The open end of a welded sheet-metal vacuum case needs a stiff, flat frame to which a removable bonnet can be bolted. Datum: the centre of the joint face; u runs along its long side, v across.

- The case is 101.6 x 38 mm outside with 2 mm corner radii, and 95.6 x 32 mm inside. It ends 6.5 mm behind the joint face.
- A carriage as deep as the case passes through at each service.
- The bonnet is 127 x 70 mm. It has M6 clearance holes at u = −45, 0 and 45 with v = ±27, and at u = ±57.5 with v = 0. Its M6 screws reach 7 mm past the joint.
- The bonnet's O-ring groove, 3.4 mm wide, is centred on a 103 x 40 mm rectangle with 7 mm corner radii.
- Two 4 mm dowels at u = ±30, v = −27 locate the bonnet.
- The mechanism pushes the bonnet off with up to 1.3 kN.
- The case joint is sealed from inside. 400 a year; 150 °C.

The joint must stay flat under an O-ring, so this is a 9.5 mm frame milled from stainless 304 plate, 127 x 70 mm like the bonnet.

A 3 mm deep socket at the back, 0.4 mm clear all round, takes the case end. The opening through the frame is 98 x 34.4 mm, 1.2 mm wider than the case's inside on every side. A strip of the case's end therefore stays visible from within, and the seal weld lies on it, out of the carriage's way.

Between the opening and the O-ring groove 1.1 mm of metal is left along the long sides, but only about 0.2 mm at the corners.

Eight M6 threads share 1.3 kN, about 160 N each on average, so 7 mm of engagement is ample. The joint face, threads and dowel holes are cut after welding, which removes the distortion. Both dowels are on one side, so the bonnet can't go on reversed.

The part in CadQuery (millimetres):

```python
"""Body flange, with x as u and y as v. z = 0 is the back, where the case enters; the joint face is at z = BODY_T."""

import cadquery as cq

EDGE = 0.5
CASE_W, CASE_T, CASE_R = 101.6, 38, 2
WALL = 3
INNER_W, INNER_T = CASE_W - 2 * WALL, CASE_T - 2 * WALL
SOCKET_H, SOCKET_PLAY, MOUTH_R, MOUTH_LEDGE = 3, 0.4, 2.5, 1.2
PLATE_L = 127
PLATE_W = 70
PLATE_R = 3
BODY_T = 9.5
SCREW_D = 6
BONNET_HOLES = [(u, v) for u in (-45, 0, 45) for v in (-27, 27)] + [(-57.5, 0), (57.5, 0)]
DOWELS = [(-30, -27), (30, -27)]
DOWEL_D = 4

plate = (
    cq.Workplane("XY")
    .rect(PLATE_L, PLATE_W)
    .extrude(BODY_T)
    .edges("|Z")
    .fillet(PLATE_R)
    .faces("<Z or >Z")
    .edges()
    .chamfer(EDGE)
)

socket = (
    cq.Workplane("XY")
    .rect(CASE_W + 2 * SOCKET_PLAY, CASE_T + 2 * SOCKET_PLAY)
    .extrude(SOCKET_H)
    .edges("|Z")
    .fillet(CASE_R + SOCKET_PLAY)
)

# the mouth leaves a ledge of the case's end for the seal weld, clear of the carriage
mouth = (
    cq.Workplane("XY")
    .rect(INNER_W + 2 * MOUTH_LEDGE, INNER_T + 2 * MOUTH_LEDGE)
    .extrude(BODY_T)
    .edges("|Z")
    .fillet(MOUTH_R)
)

flange = (
    plate.cut(socket)
    .cut(mouth)
    .faces(">Z")
    .workplane(origin=(0, 0, 0))
    .pushPoints(BONNET_HOLES)
    .hole(SCREW_D)
    .faces(">Z")
    .workplane(origin=(0, 0, 0))
    .pushPoints(DOWELS)
    .hole(DOWEL_D)
)

result = flange
```
